The last turning piece of a welding robot carries the torch. Its outer face must follow ISO 9409-1-40-4-M6. Call that face zero and measure inward.

The wrist's nose ends at 11 mm. Two bearings of 17 mm bore sit at 11–18 and 55–62 mm, with a loose spacer between their inner rings. Behind a 0.5 mm shim, a mitre gear drives the piece from 62.5 to 71 mm; its bore is 15 mm with two flats 12 mm apart. An M6 × 16 screw with a 3 mm washer pulls gear, rings and spacer together from the inner end. The piece is pushed in from outside after the bearings are in place.

The tool weighs 5 kg, centred 150 mm ahead of the face and 80 mm off axis. Drive torque peaks at 15 N m. A zero mark is needed. Quantity: 1,000 a year.

Because it slides in through fitted bearings, the piece steps down from one end to the other. That makes it a turning job from 55 mm bar, in C45, with ground journals.

The standard sets the face: Ø50, a Ø25 recess, four M6 and a 6 mm dowel hole on Ø40. The disc is 9 mm thick, so threads and dowel hole go right through, and it runs 2 mm clear of the nose. A Ø21 shoulder between them bears on the outer bearing's inner ring.

The long journal is 0.005 mm under 17, to slide through both rings. It stops 0.5 mm short of the inner ring's far face, and the gear end stops 0.5 mm short of the gear, so the M6 screw clamps the stack and not the shaft. Two milled flats take the drive.

At the shoulder, 49 N × 0.18 m gives 8.8 N m, or 18 MPa in Ø17. A dimple in the rim marks zero.

The part in FreeCAD (millimetres):

```python
"""Tool flange. z runs outward from the wrist's centre: the brief's zero face lies at z = 85, and a depth behind it is 85 - z. Only NOSE_END is counted the other way."""

import FreeCAD as App
import Part
from FreeCAD import Vector
from math import cos, radians, sin, tan

WRIST = 85
LEAD_IN = 0.5  # chamfer on seats, spigots and shaft ends
SLIP = 0.04
RING_SLIP = 0.005
DRILL_POINT, JIG_POINT = 140, 118
COARSE = {3: 0.5, 4: 0.7, 5: 0.8, 6: 1, 8: 1.25, 10: 1.5, 12: 1.75, 16: 2}
WAYS = {"-X": Vector(-1, 0, 0), "+Z": Vector(0, 0, 1), "-Z": Vector(0, 0, -1)}


def polar(r, angle):
    return r * cos(radians(angle)), r * sin(radians(angle))


def bolt_circle(d, count, first=0):
    return [polar(d / 2, first + 360 * k / count) for k in range(count)]


def sliding_journal(bearing):
    """An h5 journal."""
    return bearing[0] - RING_SLIP


FLANGE_BEARING = (17, 30, 7)
MITRE_BORE = 15
MITRE_FLATS = 12
MITRE_FRONT = 14
MITRE_SEAT = 23
NOSE_END = -74
FLANGE_BOLTS, FLANGE_DOWEL = bolt_circle(40, 4, 45), (20, 0)  # ISO 9409-1-40-4-M6


def spun(profile):
    """The solid that a profile of (radius, height) sweeps about the z axis."""
    points = [Vector(r, 0, z) for r, z in profile]
    face = Part.Face(Part.makePolygon(points + points[:1]))
    return face.revolve(Vector(0, 0, 0), Vector(0, 0, 1), 360)


def placed(tool, way, spot):
    """The tool with its mouth at the spot and z pointing out of the metal."""
    turn = App.Rotation(Vector(0, 0, 1), WAYS[way])
    return tool.transformed(App.Placement(Vector(*spot), turn).toMatrix())


def tap(d, depth):
    r, pitch = d / 2, COARSE[d]
    drill, deep = (d - pitch) / 2, depth + 2 * pitch
    return spun([(0, 0), (r, 0), (r, -depth), (drill, -depth), (drill, -deep),
                 (0, -deep - drill / tan(radians(DRILL_POINT / 2)))])


def ream(d, depth):
    r, drill, deep = d / 2, (d - 0.2) / 2, depth + 1
    return spun([(0, 0), (r + LEAD_IN, 0), (r, -LEAD_IN), (r, -depth), (drill, -depth), (drill, -deep),
                 (0, -deep - drill / tan(radians(DRILL_POINT / 2)))])


def zero_mark(way, spot):
    """A dimple that stands at a notch in the wrist's nose when the axis is at zero."""
    r, depth = 1.5, 1.5
    dimple = spun([(0, 0), (r, 0), (r, -depth), (0, -depth - r / tan(radians(JIG_POINT / 2)))])
    return placed(dimple, way, spot)


start = MITRE_FRONT + 0.5
shoulder = MITRE_SEAT + 0.5
gear_r = (MITRE_BORE - SLIP / 2) / 2
journal_r = sliding_journal(FLANGE_BEARING) / 2
collar_r, flange_r, recess_r = 21 / 2, 50 / 2, 25 / 2

flange = spun([
    (0, start),
    (gear_r - LEAD_IN, start), (gear_r, start + LEAD_IN), (gear_r, shoulder),
    (journal_r - LEAD_IN, shoulder), (journal_r, shoulder + LEAD_IN), (journal_r, -NOSE_END),
    (collar_r - LEAD_IN, -NOSE_END), (collar_r, -NOSE_END + LEAD_IN), (collar_r, 2 - NOSE_END),
    (flange_r - LEAD_IN, 2 - NOSE_END), (flange_r, 2 - NOSE_END + LEAD_IN),
    (flange_r, WRIST - LEAD_IN), (flange_r - LEAD_IN, WRIST),
    (recess_r + LEAD_IN, WRIST), (recess_r, WRIST - LEAD_IN), (recess_r, WRIST - 4),
    (0, WRIST - 4),
])

FLANGE_CUTS = [placed(tap(6, 12), "+Z", (x, y, WRIST)) for x, y in FLANGE_BOLTS]
FLANGE_CUTS.append(placed(ream(6, 10), "+Z", (*FLANGE_DOWEL, WRIST)))
FLANGE_HOLES = [placed(tap(6, 15), "-Z", (0, 0, start)), zero_mark("-X", (-25, 0, WRIST - 4.5))]

flat_depth = (MITRE_BORE - MITRE_FLATS) / 2 + 0.1
GEAR_FLATS = [
    Part.makeBox(flat_depth, 18, 10, Vector(x, -9, MITRE_SEAT - 5.2 - 5))
    for x in (-MITRE_FLATS / 2 - flat_depth, MITRE_FLATS / 2)
]

for tool in FLANGE_CUTS + FLANGE_HOLES + GEAR_FLATS:
    flange = flange.cut(tool)

result = flange.removeSplitter()
Part.show(result)
```
